Two hardened pins on a pallet's adapter stop it twisting on a robot's chuck. Each needs a durable socket in the chuck's aluminium body: design that socket.

- Pin: 8 mm m6, 60 HRC, with a 0.8 mm end chamfer; it reaches 7.3 mm below the body's face.
- Body: 12 mm hole. An air passage runs beneath, so stay within 8 mm of depth.
- Side load: 15.4 kN at the peak.
- Play on the pin: about 0.05 mm once fitted.
- The robot may arrive some tenths of a millimetre off centre.
- Chips, coolant, 300,000 entries.

Yearly quantity: 600.

A hard pin would soon wear bare aluminium oval, so the load goes into a bush of 420 stainless, turned, hardened, and ground inside and out.

The outside is 12.04 mm for a press fit in the 12 mm hole, with a 0.5 mm lead-in at the foot. Pressing closes the bore by about 0.02 mm, so it is ground to 8.08 mm and ends near 8.06 mm, which gives the 0.05 mm of play.

A length of 7.8 mm stays above the air passage and still takes the whole pin. The mouth opens by 1 mm all round to catch a pin that arrives off centre. Between that chamfer and the pin's own, 5.5 mm of bore carries load: 15,400 / (8 × 5.5) = 350 MPa, which hardened steel takes.

The model, in CadQuery:

```python
"""Bush. Heights are measured from its foot; its mouth, at z = 7.8, lies flush with the body's face."""

import cadquery as cq

LEAD_IN = 0.5
EDGE = 0.3
BUSH_D = 12
PIN_D = 8
BUSH_L = 7.8  # its seat ends clear of the air passage
PRESS = 0.04
PIN_PLAY = 0.08


def bush_outside():
    r = (BUSH_D + PRESS) / 2
    return [(r - LEAD_IN, 0), (r, LEAD_IN), (r, BUSH_L - EDGE), (r - EDGE, BUSH_L)]


def bush_inside():
    r = (PIN_D + PIN_PLAY) / 2  # pressing in closes the bore by 0.02, to 8 D8 for an ISO 8734 pin
    return [(r, 0), (r, BUSH_L - 1), (r + 1, BUSH_L)]


result = (
    cq.Workplane("XZ")
    .polyline(bush_outside() + bush_inside()[::-1])
    .close()
    .revolve(360, (0, 0, 0), (0, 1, 0))
)
```
